Behind the top cutter of a four-side moulder, a pressure pad holds the planed timber down, and a handwheel screw sets its height; this cap sits on top of the pad's guide and holds that screw endwise. The guide's top is 136 × 36 mm, with the screw's axis midway along it and 12 mm from one long face, but the pad's slide runs in a channel, 24 mm deep from that face, and the guide is solid right across from 53 mm either side of the axis outward. The screw has a 12 mm journal with a 20 mm collar under the cap and a 24 mm handwheel boss above; a knot may push it up with 500 N, it is turned by hand among dust, and the yearly number is 360.

The collar pushes up in the middle while the guide is solid right across only near its ends, so this is a short beam. I mill it from S235 flat bar, which needs no tooling at 360 a year, and give it the guide's outline, 136 × 36 mm.

Two M6 screws stand 58 mm each side of the screw's axis, in the guide's solid ends, with their heads sunk. Over that 116 mm span, 500 N gives 500 × 116/4 = 14.5 N m. The weakest section is at the screw's bore, where 24 mm of width is left; at 12 mm thick that makes 25 MPa, low for S235.

The bore is reamed to 12 mm, because it is also the screw's bearing. It sits 12 mm from the long face, on the screw's axis, and not in the middle of the cap. Top and bottom stay flat, for the handwheel's boss and the collar to run on.

The part in OpenSCAD (millimetres):

```openscad
// Pad cap, drawn where it stands in the machine: x and z run from the top cutter's axis, y from the front of the base.
// The guide's top is at z = 162, and the screw's axis at x = -131, y = 88.

$fn = 96;
eps = 0.01;

CLEARANCE = 6.6;
COUNTERBORE = 11;

PAD_X = [-143, -107];
PAD_Y = 88;
PAD_W = 136;
PAD_Z = 162;
PAD_CAP_T = 12;
PAD_SLIDE_T = 24;
PAD_SCREW_X = PAD_X[0] + PAD_SLIDE_T / 2;
PAD_SCREW_D = 12;
PAD_CORNER_R = 3;
PAD_CAP_SCREW_GRIP = 5;
PAD_CAP_SCREWS = [for (y = [-58, 58]) [(PAD_X[0] + PAD_X[1]) / 2, PAD_Y + y, PAD_Z]];

module rectangle(size, radius) {
    offset(r = radius) offset(delta = -radius) square(size, center = true);
}

// Clearance hole with a counterbore above the grip, open at the top.
module cleared() {
    translate([0, 0, -eps])
        cylinder(d = CLEARANCE, h = PAD_CAP_T + 2 * eps);
    translate([0, 0, PAD_CAP_SCREW_GRIP])
        cylinder(d = COUNTERBORE, h = PAD_CAP_T - PAD_CAP_SCREW_GRIP + eps);
}

module cap() {
    difference() {
        translate([(PAD_X[0] + PAD_X[1]) / 2, PAD_Y, PAD_Z])
            linear_extrude(PAD_CAP_T)
                rectangle([PAD_X[1] - PAD_X[0], PAD_W], PAD_CORNER_R);

        translate([PAD_SCREW_X, PAD_Y, PAD_Z - eps])
            cylinder(d = PAD_SCREW_D, h = PAD_CAP_T + 2 * eps);

        for (place = PAD_CAP_SCREWS)
            translate(place) cleared();
    }
}

cap();
```
